Background: a wafer gripper has rubber suction cups that users replace by hand. Each cup snaps onto a small stud, which also brings it vacuum.

Heights are measured from the underside of the gripper's aluminium finger.
- The stud's seat is 5 mm H7, from 0.8 to 1.6 mm up. It ends on a shoulder with a 4.5 mm air room above.
- A sealing strip fills the lowest 0.8 mm, with a 3.5 mm hole for the stud. It needs a face to seal against.
- The cup's collar lies directly below the finger. It is 0.7 mm thick, with a hole of 2.3 mm when relaxed, which opens to 2.9 mm at its upper edge.
- With the cup squeezed, the wafer comes within 2 mm of the finger. The stud must not touch it.
- Static drains from the cup through the stud into the finger.
- The stud must stay put when a cup is pulled off.
- Yearly need: 900.

Turned from 303 stainless bar, the stud conducts, doesn't rust and cuts cleanly at this size. The aluminium finger holds it, and the strip seals round it.

The foot is 5.03 mm across and 0.8 mm long, a press fit that fills the seat to its shoulder. It must be turned to h7, 5.018 to 5.03 mm: then it is at least 0.006 mm tight even in the widest seat, 5.012 mm. Its lower face stands out round a 3.2 mm shank, so the strip has a ring to seal on. The press fit keeps the stud in when someone pulls at a cup. The shank passes the strip's hole with 0.15 mm a side.

Below the finger, a 2.6 mm neck stretches the cup's 2.3 mm hole by 0.3 mm, which seals it. The neck is 0.7 mm long, like the collar. A 3.2 mm head, 0.5 mm thick, holds the cup on, and a 0.35 mm chamfer lets it push over by hand. The stud ends 1.2 mm below the finger, 0.8 mm short of the wafer. A 1 mm bore carries the air.

CAD program (build123d, mm):

```python
"""Cup stud. z = 0 is the mouth of its seat, 0.8 above the finger's underside."""

from build123d import *

LID_T = 0.8
STUD_SEAT_D = 5
STUD_SEAT_L = 0.8
STUD_EDGE = 0.1
STUD_PRESS, STUD_BORE = 0.03, 1
STUD_NECK_D, STUD_NECK_L, STUD_HEAD_D, STUD_HEAD_L, STUD_LEAD = 2.6, 0.7, 3.2, 0.5, 0.35
STUD_L = STUD_SEAT_L + LID_T + STUD_NECK_L + STUD_HEAD_L
STUD_FOOT_D = STUD_SEAT_D + STUD_PRESS


def corners(sketch, points):
    return [sketch.vertices().sort_by_distance((*point, 0))[0] for point in points]


# The foot stands above z = 0; the shank through the strip, the neck and the head follow below it
neck, head = -LID_T - STUD_NECK_L, STUD_SEAT_L - STUD_L
with BuildPart() as stud:
    with BuildSketch(Plane.XZ) as section:
        Polygon((STUD_BORE / 2, head), (STUD_HEAD_D / 2, head), (STUD_HEAD_D / 2, neck), (STUD_NECK_D / 2, neck), (STUD_NECK_D / 2, -LID_T), (STUD_HEAD_D / 2, -LID_T),
                (STUD_HEAD_D / 2, 0), (STUD_FOOT_D / 2, 0), (STUD_FOOT_D / 2, STUD_SEAT_L), (STUD_BORE / 2, STUD_SEAT_L), align=None)
        chamfer(corners(section, [(STUD_HEAD_D / 2, head)]), STUD_LEAD)
        chamfer(corners(section, [(STUD_FOOT_D / 2, STUD_SEAT_L)]), STUD_EDGE)
    revolve(axis=Axis.Z)

result = stud.part
```
